A crank is built as a sandwich: two side plates with a hub at one end and a bearing housing at the other. This is the side plate next to the gearbox. It also carries the target for a position sensor.

Datum: the shaft's axis, with the tip at 0 degrees, seen from the hub's side.

- Shaft 50 mm; its 14 mm key, at 180 degrees, reaches 28.5 from the axis and must pass through.
- Hub: 92 mm round, six M8 on a 73 mm circle from 30 degrees. An 8 mm dowel at 120 degrees on that circle stands out 7.5.
- Housing: 164 out, 92 round, spigot 67.95 x 2, six M6 on 78 from 0 degrees.
- Hinge: a bearing's inner ring, its grease shield, 59.5 mm round, and the pin's nut go in through the tip from the gearbox's side, and turn there.
- A spacer, 50.1 by 56 mm, presses on the outer face with 119 kN.
- M6 target screw: radius 202, at -15 degrees.
- Up to 18 kN across the tip.
- The floor is 220 mm below the shaft.
- 120 a year.

The spacer decides the material. Less the key notch, its ring bears on about 445 mm², so 119 kN presses with some 268 MPa. S235 would dent; S355 holds.

The plate is 12 mm thick and 92 wide, round about both ends. Just beyond the hub, 18 kN × 118 mm bends it with 125 MPa.

A laser cuts the outline. What locates other parts is then machined in one clamping: the 50 mm bore, a 68 mm seat 2.5 deep for the housing's spigot, and a blind dowel hole 8 deep. Being blind, it keeps the dowel from working out. A notch 16 wide, reaching 30 mm from the axis, lets the key through.

The target sits on a small flag of 8 mm radius that grows out of one flank. Its edge reaches 202 + 8 = 210 mm, the same as the tip at 164 + 46. It therefore sweeps no more room than the crank does and stays 10 mm off the floor.

The part in FreeCAD (millimetres):

```python
"""Flag web."""

import FreeCAD as App
import Part
from FreeCAD import Vector
from math import acos, atan2, cos, dist, pi, radians, sin

CRANK = 164
CLEAR = {3: 3.4, 4: 4.5, 5: 5.5, 6: 6.6, 8: 9, 10: 10.5, 12: 13.5, 16: 17.5}
SHAFT_D = 50
KEY_W = 14
WEB_T = 12
HUB_D = 92
HUB_PCD, HUB_HOLE, TIP_PCD, RING_SCREWS = 73, 8.5, 78, 6
DOWEL_ANGLE = 120
DOWEL_SLIP = 8.02
DOWEL_HOLE = 8
DOWEL_AT = (HUB_PCD / 2 * cos(radians(DOWEL_ANGLE)), HUB_PCD / 2 * sin(radians(DOWEL_ANGLE)))
PILOT_D = 68
PILOT_SEAT = 2.5
TIP_HOLE = 63
FLAG_R = 202
FLAG_AHEAD = 15
FLAG_TIP = 8
FLAG_AT = (FLAG_R * cos(radians(FLAG_AHEAD)), -FLAG_R * sin(radians(FLAG_AHEAD)))


def holes(places, d, start=0):
    """Round holes from the height start up to the top of the web."""
    return [Part.makeCylinder(d / 2, WEB_T - start, Vector(x, y, start)) for x, y in places]


def ring_of(pcd, start, centre=0):
    return [(centre + pcd / 2 * cos(radians(start + k * 360 / RING_SCREWS)), pcd / 2 * sin(radians(start + k * 360 / RING_SCREWS))) for k in range(RING_SCREWS)]


HUB_SCREWS, TIP_SCREWS = ring_of(HUB_PCD, 30), ring_of(TIP_PCD, 0, CRANK)


def web_outline():
    """Round about hub and tip, with straight flanks; the flag stands out on one of them."""
    r = HUB_D / 2
    normals = []
    for x, way in ((0, -1), (CRANK, 1)):
        normals.append(atan2(FLAG_AT[1], FLAG_AT[0] - x) + way * acos((r - FLAG_TIP) / dist((x, 0), FLAG_AT)))
    hub_side, tip_side = normals

    # centre, radius, start and end angle, counterclockwise
    rounds = [
        ((0, 0), r, pi / 2, hub_side + 2 * pi),
        (FLAG_AT, FLAG_TIP, hub_side, tip_side),
        ((CRANK, 0), r, tip_side, pi / 2),
    ]
    arcs = []
    for (x, y), radius, start, end in rounds:
        points = [Vector(x + radius * cos(a), y + radius * sin(a), 0) for a in (start, (start + end) / 2, end)]
        arcs.append(points)

    edges = []
    for k, points in enumerate(arcs):
        edges.append(Part.Arc(*points).toShape())
        edges.append(Part.LineSegment(points[2], arcs[(k + 1) % 3][0]).toShape())
    return Part.Face(Part.Wire(edges))


def crank_web():
    """What all webs share. The face toward hub and bearing housing is on top."""
    web = web_outline().extrude(Vector(0, 0, WEB_T))
    web = web.cut(holes(HUB_SCREWS, HUB_HOLE) + holes(TIP_SCREWS, CLEAR[6]))
    web = web.cut(holes([(CRANK, 0)], TIP_HOLE))
    web = web.cut(holes([(CRANK, 0)], PILOT_D, WEB_T - PILOT_SEAT))
    return web.cut(holes([DOWEL_AT], DOWEL_SLIP, WEB_T - DOWEL_HOLE))


KEY_NOTCH = (KEY_W + 2, SHAFT_D / 2 + 5)  # lets the web pass over the key


def key_notch():
    width, depth = KEY_NOTCH
    notch = Part.makeBox(depth, width, WEB_T, Vector(-depth, -width / 2, 0))
    corners = [
        e for e in notch.Edges
        if abs(e.CenterOfMass.x + depth) < 0.01 and abs(e.CenterOfMass.z - WEB_T / 2) < 0.01
    ]
    return notch.makeFillet(1.5, corners)


web = crank_web()
web = web.cut(holes([(0, 0)], SHAFT_D))
web = web.cut(key_notch())
web = web.cut(holes([FLAG_AT], CLEAR[6]))

result = web
Part.show(result)
```
